- This wheel runs under a rail and stops a trolley from tipping off.
- Datum: the wheel's axis and its middle plane.
- Rail: a galvanised square tube. Its flat face lies 39 mm from the axis, and 1 mm of running play is wanted. The flat extends from 26 mm on one side of the middle plane to 2 mm on the other.
- Bearings: two, 20 x 42 x 12, each with two O-rings in its outer ring. A 16 mm spacer between the inner rings makes the stack 40 long.
- Load: about 0.6 kN when a heavy target lies down; otherwise it idles.
- Speed: up to 5.6 m/s at the rim.
- Rain, grit, and sun that heats it beyond 50 °C.
- 160 a year.

With the rail's face at 39 mm and 1 mm of play, the rim comes to 76 mm diameter. At 5.6 m/s it turns at about 1,400 rpm, which suits sealed ball bearings.

Cast nylon spares the rail's zinc and doesn't rust. 160 wheels a year don't pay for a mould, so each is turned from rod.

The body is 40 wide, the length of the bearing stack. A 36 mm bore between the seats leaves a 16 mm shoulder that both outer rings bear on. The seats are 41.9 mm for a 42 mm ring: a press fit when cool. In the sun the nylon grows free of the ring, and the O-rings then keep it from creeping.

Chamfers of 3 mm take the sharp edges off the rim. The tread still meets the rail's flat over 19 mm.

The part in build123d (millimetres):

```python
"""Counter wheel."""

from build123d import *

LEAD_IN = 0.5
BEARING = (20, 42, 12)
PLASTIC_SEAT = 41.9
COUNTER_D = 76
WHEEL_W = 40
WHEEL_BORE, WHEEL_EDGE = 36, 3
SPACER_W = WHEEL_W - 2 * BEARING[2]


def turned(outline):
    """An outline of (diameter, z) turned about Z."""
    with BuildPart() as body:
        with BuildSketch(Plane.XZ):
            with BuildLine():
                Polyline(*[(d / 2, z) for d, z in outline], close=True)
            make_face()
        revolve(axis=Axis.Z)
    return body.part


def wheel_rim(d, edge):
    half = WHEEL_W / 2
    return [(d - 2 * edge, -half), (d, edge - half), (d, half - edge), (d - 2 * edge, half)]


rim = wheel_rim(COUNTER_D, WHEEL_EDGE)
seat = PLASTIC_SEAT

half = WHEEL_W / 2
mouth = [(seat + 2 * LEAD_IN, half), (seat, half - LEAD_IN), (seat, SPACER_W / 2), (WHEEL_BORE, SPACER_W / 2)]

result = turned(rim + mouth + [(d, -z) for d, z in reversed(mouth)])
```
